This part is the fixed top of a drone's camera gimbal: it holds the yaw motor and hangs from four rubber dampers. Heights are from the dampers' lower seat, up positive; x points aft.

Dampers stand at (±26, ±24), 16 mm across, and snap by an 8 mm neck into a 2 mm plate. They hang from a fixed plate at +11.5 to +13.5, with a central 36 mm hole. The motor's flange, 26 mm across and 2.5 mm thick, seats at +5 facing down, with three M2 threads on an 11 mm radius, one of them at the front. Its encoder board, 17.2 mm across, reaches 3.5 mm higher. Both plugs must be reachable from above, and four leads arrive at x 8.

The turning drum below, 38 mm across, has its top at -3. A groove in it, 15.5 mm radius, 4.8 mm wide and 2.5 mm deep, runs 165° each way from the front when the camera looks ahead. It limits yaw, so that a hand that twists the camera can't tear the leads; allow 1 N m for that hand. The gimbal weighs 0.27 kg; peak torque is 0.05 N m. 100 a year.

The load is under 3 N at rest, while the shape mixes a plate, a cup and a peg. At 100 a year I print it in PA12 powder, in one piece.

The plate is 2 mm thick, as the dampers' necks need. It is only a 42 mm disc with a 16 mm wide strip to each damper, which saves weight on the soft side of the mount. Without a cord, only the dampers' lips hold the gimbal up, and if they tear or pull out, 0.27 kg falls from the drone. So two opposite strips each have a 2 mm hole, 24 mm from the axis, for a slack 1 mm cord. The drum's arm sweeps 3 mm below the strips, so the cord is looped round the strip's edge and knotted above it. I ask the fixed plate's designer for two 2 mm holes above each of these, 5 mm apart, so that the cord is tied round the web between them; a knot alone could slip through a single hole. Until that plate has them, the cord has nothing to hang from.

Above it rises a 32 mm cup, which passes the fixed plate's hole with 2 mm all round. It ends at +13.5, level with that plate's top. The motor goes in from below. Behind it are a 17.6 mm pocket for the board and a 14 mm hatch to the plugs, with a notch at x 8 for the leads. The three M2 heads are sunk from above. The pocket is 4 mm deep, which leaves 0.5 mm over the board: at 3.5 mm there is no gap, and a print that comes out 0.2 mm shallow would press on the board before the flange seats.

A 3.6 mm peg reaches down to -5, 0.5 mm off the groove's floor. At peak torque it sees 0.05 N m / 15.5 mm, about 3 N. A hand's 1 N m makes that 65 N, about 2 mm below the plate. The peg's root then sees 65 N x 2 mm / 4.6 mm³ = 28 MPa, against about 45 MPa for printed PA12, so it holds.

CAD program (OpenSCAD, mm):

```openscad
// Yaw housing. z = 0 is the centre of the camera's ball, 53.5 mm below the dampers' lower seat.

$fn = 96;
eps = 0.01;

CLEAR_M2 = 2.3;
LEAD_IN = 0.5;
PLATE = 2;
DRIVE_D = 26;
DRIVE_LENGTH = 13.5;
DRIVE_FLANGE = 2.5;
DRIVE_TAIL = 3.5;
DRIVE_BASE_SCREW_R = 11;
ENCODER_D = 17.2;
ENCODER_GAP = 0.5;  // over the board, so that a shallow print doesn't press on it
HOUSING_BACK = 8.5;
HATCH_D = 14;
YAW_NOTCH_R = 8;
CHANNEL = [4, 3];
CHANNEL_R = 0.5;
YAW_FACE = 45;
YAW_DRUM_D = 38;
YAW_DRUM_TO = 50.5;
YAW_HOUSING_D = 32;
YAW_STOP_R = 15.5;
STOP_PEG_D = 3.6;
STOP_DEPTH = 2.5;
DAMPER_PLACES = [52, 48];
DAMPER_D = 16;
DAMPER_NECK = 8;
DAMPER_FROM = 53.5;
CORD_R = 24;  // a slack safety cord in two opposite strips
CORD_HOLE_D = 2;

function ring_of(radius, count, start = 0) =
    [for (k = [0 : count - 1]) radius * [cos(start + 360 * k / count), sin(start + 360 * k / count)]];

function grid_of(size) =
    [for (i = [-1, 1], j = [-1, 1]) [i * size[0] / 2, j * size[1] / 2]];

module holes(places, d) {
    for (place = places) translate(place) circle(d = d);
}

YAW_SEAT = YAW_FACE + DRIVE_LENGTH;
DRIVE_BASE_SCREWS = ring_of(DRIVE_BASE_SCREW_R, 3, 60);
BASE_SCREW_SEAT = 5.5;
M2_BORE = 4.4;
DAMPERS = grid_of(DAMPER_PLACES);
CORD_HOLES = ring_of(CORD_R, 2, atan2(DAMPER_PLACES[1], DAMPER_PLACES[0]));

// Room for a drive, its encoder board and its cable, and the holes for its base's screws.
// The drive hangs down from z = 0.
module base_seat() {
    translate([0, 0, -DRIVE_FLANGE - eps])
        cylinder(d = DRIVE_D + 0.3, h = DRIVE_FLANGE + eps);
    translate([0, 0, -DRIVE_LENGTH])
        cylinder(d = DRIVE_D + 1.2, h = DRIVE_LENGTH - DRIVE_FLANGE);
    translate([0, 0, -eps]) {
        cylinder(d = ENCODER_D + 0.4, h = DRIVE_TAIL + ENCODER_GAP + eps);
        cylinder(d = HATCH_D, h = HOUSING_BACK + 2 * eps);
        linear_extrude(HOUSING_BACK + 2 * eps) holes(DRIVE_BASE_SCREWS, CLEAR_M2);
    }
    translate([0, 0, BASE_SCREW_SEAT])
        linear_extrude(HOUSING_BACK - BASE_SCREW_SEAT + eps) holes(DRIVE_BASE_SCREWS, M2_BORE);
}

module cable_notch() {
    translate([YAW_NOTCH_R, 0, -eps])
        linear_extrude(HOUSING_BACK + 2 * eps)
            offset(r = CHANNEL_R)
                square([CHANNEL[1] - 2 * CHANNEL_R, CHANNEL[0] - 2 * CHANNEL_R], center = true);
}

module damper_plate() {
    linear_extrude(PLATE)
        difference() {
            union() {
                circle(d = YAW_DRUM_D + 4);
                for (place = [DAMPERS[0], DAMPERS[1]])
                    hull() {
                        translate(place) circle(d = DAMPER_D);
                        translate(-place) circle(d = DAMPER_D);
                    }
            }
            holes(DAMPERS, DAMPER_NECK);
            holes(CORD_HOLES, CORD_HOLE_D);
        }
}

module stop_peg() {
    length = DAMPER_FROM - YAW_DRUM_TO + STOP_DEPTH - LEAD_IN;
    translate([-YAW_STOP_R, 0, DAMPER_FROM - length])
        cylinder(d = STOP_PEG_D, h = length);
}

difference() {
    union() {
        translate([0, 0, DAMPER_FROM - PLATE]) damper_plate();
        translate([0, 0, DAMPER_FROM - eps])
            cylinder(d = YAW_HOUSING_D, h = YAW_SEAT + HOUSING_BACK - DAMPER_FROM + eps);
        stop_peg();
    }
    translate([0, 0, YAW_SEAT]) {
        base_seat();
        cable_notch();
    }
}
```
